A prosthetic arm turns by hand below its socket, and a sprung pin locks it. This part is what the pin locks into. It is fixed to the socket side.

- Datum: the turning axis, z = 0 on the arm's flange; angles from the pin.
- Pin: 3 mm, parallel to the axis, reaching up to z = 1.6. It stands at radius 28.3 locked and 25.5 released.
- The socket-side ring's underside is at z = 2, and can lift by 0.1 mm, the play in which the arm turns. It has M2 threads at radius 32, at 7.5°, 97.5°, 187.5° and 277.5°. Nothing may stand below z = 0.
- The arm's 51.9 mm journal passes through the middle.
- Lock at steps of 20° or finer, against 26 N m when someone shoves the hand.
- Released, the arm must turn at least 150° each way, then stop against the pin.
- Stay within 71 mm diameter. Sweat and splashes occur.
- 200 a year.

Everything asked for lies in one plane, so this is a flat ring, laser cut from 2 mm stainless 304, which fills the gap and resists sweat.

Notches every 15° open into the 54.8 mm bore. They are 3.3 mm wide, so the pin drops in with 0.3 mm to spare. At 26 N m the pin pushes with 26 / 0.0283 = 920 N. Its inner 0.6 mm stands in the bore, and the ring's lift takes 0.1 mm of its height, so it bears on a projected 1.5 × 2.4 mm, at about 255 MPa on average. That is over the steel's yield of about 205 MPa, so such a shove will mark the notch's flat side. The tooth behind it, 4.1 mm wide, still holds: 920 / (4.1 × 2) = 112 MPa in shear, against a shear yield of about 120 MPa.

Released, the pin's outer edge is at radius 27.0 and clears the bore by 0.4 mm. Opposite the zero position an 18° lug fills one notch and reaches in to radius 26.1. The released pin meets it after 168° each way, and the journal still clears it by 0.15 mm.

The four screw holes fall midway between notches, where the ring is widest, and are countersunk from below so the heads stay off the flange. The rim has 60 shallow flutes.

The part in FreeCAD (millimetres):

```python
"""Lock wheel. z = 0 lies on the arm's flange; the pin, from which the brief counts its angles, stands at 215 degrees from +x (BUTTON_ANGLE)."""

import math
import FreeCAD as App
import Part
from FreeCAD import Vector

LOCK_WHEEL_D, LOCK_WHEEL_T, LOCK_WHEEL_FLUTES = 69.5, 2, 60
LOCK_WHEEL_BORE, LOCK_NOTCHES, LOCK_NOTCH_W, LOCK_SCREW_R = 54.8, 24, 3.3, 32
STOP_LUG_R, STOP_LUG_HALF = 26.1, 9  # the lock wheel's lug: its edge, and half its angle
BUTTON_ANGLE = 215
LOCK_PIN_R = 28.3
CSK_HEAD = 2.24
CLEARANCE = {1.6: 1.8, 2: 2.2, 2.2: 2.4, 2.5: 2.7, 3: 3.4}
ORIGIN, Z = Vector(0, 0, 0), Vector(0, 0, 1)


def polar(r, angle):
    return Vector(r * math.cos(math.radians(angle)), r * math.sin(math.radians(angle)), 0)


POST_ANGLES = [BUTTON_ANGLE + 90 * k + 180 / LOCK_NOTCHES for k in range(4)]
LOCK_WHEEL_SCREWS = [polar(LOCK_SCREW_R, angle) for angle in POST_ANGLES]


def ring_of(shape, count, start):
    """Copies of a shape, evenly spaced about the z axis."""
    return [shape.rotated(ORIGIN, Z, start + 360 / count * k) for k in range(count)]


def sunk_hole(d, depth):
    """The room for a countersunk screw, up from z = 0."""
    head, hole = CSK_HEAD * d, CLEARANCE[d]
    cone = Part.makeCone(head / 2, hole / 2, (head - hole) / 2)
    return cone.fuse(Part.makeCylinder(hole / 2, depth))


wheel = Part.makeCylinder(LOCK_WHEEL_D / 2, LOCK_WHEEL_T)
wheel = wheel.cut(Part.makeCylinder(LOCK_WHEEL_BORE / 2, LOCK_WHEEL_T))
wheel = wheel.rotated(ORIGIN, Z, 7.5)  # the seams fall in a flute and a notch

# the notches, open to the bore
inner, outer, half = LOCK_PIN_R - 1.5 - 3.4 / 2, LOCK_PIN_R - 1.5 + 3.4 / 2, LOCK_NOTCH_W / 2
notch_end = Part.Arc(Vector(outer, -half, 0), Vector(outer + half, 0, 0), Vector(outer, half, 0)).toShape()
notch_sides = Part.makePolygon([Vector(outer, half, 0), Vector(inner, half, 0), Vector(inner, -half, 0), Vector(outer, -half, 0)])
notch = Part.Face(Part.Wire([notch_end] + notch_sides.Edges)).extrude(Vector(0, 0, LOCK_WHEEL_T))
wheel = wheel.cut(ring_of(notch, LOCK_NOTCHES, BUTTON_ANGLE))

# the finely toothed edge
flute = Part.makeCylinder(1, LOCK_WHEEL_T, Vector(LOCK_WHEEL_D / 2 + 0.6, 0, 0))
wheel = wheel.cut(ring_of(flute, LOCK_WHEEL_FLUTES, 1.5))

# the lug that meets the released pin and stops the arm
lug_edge = Part.Arc(*[polar(STOP_LUG_R, BUTTON_ANGLE + 180 + side * STOP_LUG_HALF) for side in (-1, 0, 1)]).toShape()
lug_sides = Part.makePolygon([polar(r, BUTTON_ANGLE + 180 + side * STOP_LUG_HALF) for r, side in ((STOP_LUG_R, 1), (LOCK_SCREW_R, 1), (LOCK_SCREW_R, -1), (STOP_LUG_R, -1))])
lug = Part.Face(Part.Wire([lug_edge] + lug_sides.Edges)).extrude(Vector(0, 0, LOCK_WHEEL_T))
wheel = wheel.fuse(lug).removeSplitter()

screw = sunk_hole(2, LOCK_WHEEL_T)
wheel = wheel.cut([screw.translated(spot) for spot in LOCK_WHEEL_SCREWS])

result = wheel.removeSplitter()
Part.show(result)
```
